To practise chords, a player wants to lock a pressed key of a finger exerciser down, and release it by pressing again. This loose part does that, two to each exerciser, 200,000 a year. Heights are from the housing's lower edge, and distances from the key's vertical axis. The pressed key's soft pad is 17 mm wide, its top is at 30 mm, and its front edge lies 7 mm out. The housing's front is 10.75 mm out at its lower edge and leans inward above. Under the housing is a window 13.8 mm wide between pillars, in which a nut of 6.65 mm radius may stand as high as -2.8 mm. The key pushes up with 38 N.

A rigid C is enough: one jaw under the housing, one over the pad, joined by a back that passes in front of the housing. It is injection moulded in ABS in a two-plate tool, parted round its middle and drafted both ways.

The jaws are 30.3 mm apart, so the clip slips on with 0.3 mm to spare when the key is fully down, and loosens when the key is pressed again. The lower jaw is only 4 mm long, because the nut's rim begins 4.1 mm behind the housing's front. The upper one is 9 mm long and covers 5 mm of the pad.

At 10 mm wide the clip passes between the pillars. The section is 3.5 mm thick throughout. With the pad's push in the middle of the covered strip, 8.1 mm from the back's middle, 38 N puts about 16 MPa on the back, well within ABS. How firmly it stays on needs a trial in the hand.

The model, in CadQuery:

```python
"""Clip. The long jaw covers a pressed key's pad; the short one hooks under the housing, clear of the nut. Origin: the middle of its back's inner face. Drawn lying on its side: in use +X points up and +Y towards the key."""

import cadquery as cq

STEM_OUT = 14.5
STROKE = 13
DRAFT = 0.5
PALM_H = 8.6
DOT_H = 0.4
FLANGE_T = 2
WINDOW_H = 12
HOUSING_H = 22.5
HEAD_T = 3.5
PAD_H = 2.5
CLIP_W, CLIP_T, CLIP_TOP_JAW, CLIP_LOWER_JAW = 10, 3.5, 9, 4
CLIP_PLAY = 0.3
CLIP_EDGE = 1
BASE_Z = DOT_H + PALM_H
HOUSING_Z = BASE_Z + FLANGE_T + WINDOW_H
HEAD_Z = HOUSING_Z + HOUSING_H + STEM_OUT
CLIP_SPAN = HEAD_Z + HEAD_T + PAD_H - STROKE - HOUSING_Z + CLIP_PLAY

inner = CLIP_SPAN / 2
outer = inner + CLIP_T

plan = (
    cq.Sketch()
    .polygon(
        [
            (-outer, -CLIP_T),
            (outer, -CLIP_T),
            (outer, CLIP_TOP_JAW),
            (inner, CLIP_TOP_JAW),
            (inner, 0),
            (-inner, 0),
            (-inner, CLIP_LOWER_JAW),
            (-outer, CLIP_LOWER_JAW),
            (-outer, -CLIP_T),
        ]
    )
    .vertices("not <Y")
    .fillet(CLIP_EDGE)
    .reset()
    .vertices("<Y")
    .fillet(CLIP_T)
    .reset()
)

clip = (
    cq.Workplane("XY")
    .placeSketch(plan)
    .extrude(CLIP_W / 2, taper=DRAFT)
    .mirror("XY", union=True)
)

result = clip
```
